Links the signals of three rectifiers and a controller in a 1U shelf; 3,000 a year. Cooling air flows rearward over it. Millimetres from the middle of the shelf's front edge (x right, y back).
- Rectifier connectors, x −100.3, 25.4, 151.1, front y 186: nine 0.7 tails, 2.54 pitch, 13 behind front; M3 feet at ±38.5, 14.5 behind.
- Controller connector, x −188.55, same front: eight such tails; feet ±14.5.
- Power fingers, 9x1.52, rise 30 and 18 left of each rectifier connector's centre, front faces y 205.5.
- Link sockets, x −63.5, −45, rear y 250.6: eight 0.5 tails, 1.27 pitch, alternately 16.5 and 13.96 in; 3 mm pegs ±5.7, 7.6 in.
- Switch, x −78.7, same rear: 0.6 tails, three by two, 2.54 pitch, 5.6 and 13.22 in.
- Alarm block, x −92, rear y 251: three 1.0 tails, 3.81 pitch, 9 in.
- M3 supports 28 right of each rectifier connector, y 227.

Air passing rearward asks for a board that lies flat, and signals alone need only two copper layers, so this is 1.6 mm FR4.

A strip 403 x 30 mm, from y 192 to 222, carries the four front connectors. Only the rear sockets need more depth, so a single tongue 64 mm wide runs back to y 247 and holds all four of them. The tongue also covers one rear support; two pads, 10 mm square, reach the others. The rest of the space behind the strip stays open.

Each pair of power fingers spans 21 mm and rises through a window of 23 x 4 mm, with 1 mm free at each end.

Screw holes are 3.6 mm for M3, which allows 0.3 mm of shift each way to set the connectors to a gauge before tightening. Tail holes have 0.25 mm play for soldering. Peg holes have 0.1 mm, since the pegs locate the link sockets. Corners have a 1.5 mm radius.

The model, in CadQuery:

```python
"""Backplane."""

import cadquery as cq

BAY_PITCH, FIRST_WEB = 125.7, -158.4
DIVIDER_W = 9.5
WEB_X = [FIRST_WEB + i * BAY_PITCH for i in range(3)]
BAY_W = BAY_PITCH - DIVIDER_W
BAY_X = [x + BAY_W / 2 for x in WEB_X]
GUIDE_X = BAY_X[-1] + BAY_W / 2
STOP_Y = 184
TAB_X = (FIRST_WEB - DIVIDER_W - GUIDE_X) / 2
SOCKET_D = 19
SOCKET_Y = STOP_Y + 2
RECTIFIER_W = 84
CONTROLLER_W = 36
FOOT_IN = 3.5
FOOT_Y = 14.5
DC_X = (-30, -18)
DC_BOSS = 0.5
LINK_X = (-63.5, -45)
LINK_Y = 250.6
SWITCH_X = -78.7
ALARM_X = -92
ALARM_Y = 251
PITCH = 2.54
RECTIFIER_PINS, CONTROLLER_PINS = ([((i - (ways - 1) / 2) * PITCH, 13, 0.7) for i in range(ways)] for ways in (9, 8))
LINK_PINS, LINK_PEGS = [((i - 3.5) * PITCH / 2, -16.5 + i % 2 * PITCH, 0.5) for i in range(8)], [(side * 5.7, -7.6, 3) for side in (-1, 1)]
SWITCH_PINS = [(i * PITCH, -5.6 - row * 3 * PITCH, 0.6) for row in (1, 0) for i in (-1, 0, 1)]
ALARM_PINS = [(i * 3.81, -9, 1) for i in (-1, 0, 1)]
PIN_PLAY = 0.25
PEG_PLAY = 0.1
FITTED = ([("Rectifier connector", x, SOCKET_Y, RECTIFIER_PINS, []) for x in BAY_X]
          + [("Controller connector", TAB_X, SOCKET_Y, CONTROLLER_PINS, [])]
          + [("Link socket", x, LINK_Y, LINK_PINS, LINK_PEGS) for x in LINK_X]
          + [("Alarm block", ALARM_X, ALARM_Y, ALARM_PINS, []), ("Address switch", SWITCH_X, LINK_Y, SWITCH_PINS, [])])
BOARD_X = (-208, 195)
BOARD_Y = (192, 222)
BOARD_T = 1.6
BOARD_R = 1.5
TONGUE_X, TONGUE_END = (-100, -36), 247
POST_HOLE, POST_PAD, POST_OFF, POST_Y = 3.6, 10, 28, 227  # the holes let the board be set to a gauge in the bays
SOCKET_POSTS = [(x + side * (w / 2 - FOOT_IN), SOCKET_Y + FOOT_Y)
                for places, w in ((BAY_X, RECTIFIER_W), ([TAB_X], CONTROLLER_W)) for x in places for side in (-1, 1)]
REAR_POSTS = [(x + POST_OFF, POST_Y) for x in BAY_X]
POSTS = SOCKET_POSTS + REAR_POSTS
BAR_T = 1.52
FINGER_Y = SOCKET_Y + SOCKET_D + DC_BOSS
FINGER_WINDOW = (23, 4, 1)


def span(left, right, front, rear):
    return (cq.Workplane("XY")
            .box(right - left, rear - front, BOARD_T, centered=False)
            .translate((left, front, 0)))


def pegs_at(points, diameter):
    return cq.Workplane("XY").pushPoints(points).circle(diameter / 2).extrude(BOARD_T)


pads = cq.Workplane("XY").pushPoints(REAR_POSTS).rect(POST_PAD, POST_PAD).extrude(BOARD_T)
board = (span(*BOARD_X, *BOARD_Y)
         .union(span(*TONGUE_X, BOARD_Y[0], TONGUE_END))
         .union(pads)
         .edges("|Z").fillet(BOARD_R))

window_w, window_h, window_r = FINGER_WINDOW
windows = (cq.Workplane("XY")
           .pushPoints([(x + sum(DC_X) / 2, FINGER_Y + BAR_T / 2) for x in BAY_X])
           .rect(window_w, window_h).extrude(BOARD_T)
           .edges("|Z").fillet(window_r))
board = board.cut(windows).cut(pegs_at(POSTS, POST_HOLE))

for _, x, y, pins, pegs in FITTED:
    for group, play in ((pins, PIN_PLAY), (pegs, PEG_PLAY)):
        for size in sorted({d for _, _, d in group}):
            points = [(x + u, y + v) for u, v, d in group if d == size]
            board = board.cut(pegs_at(points, size + play))

result = board
```
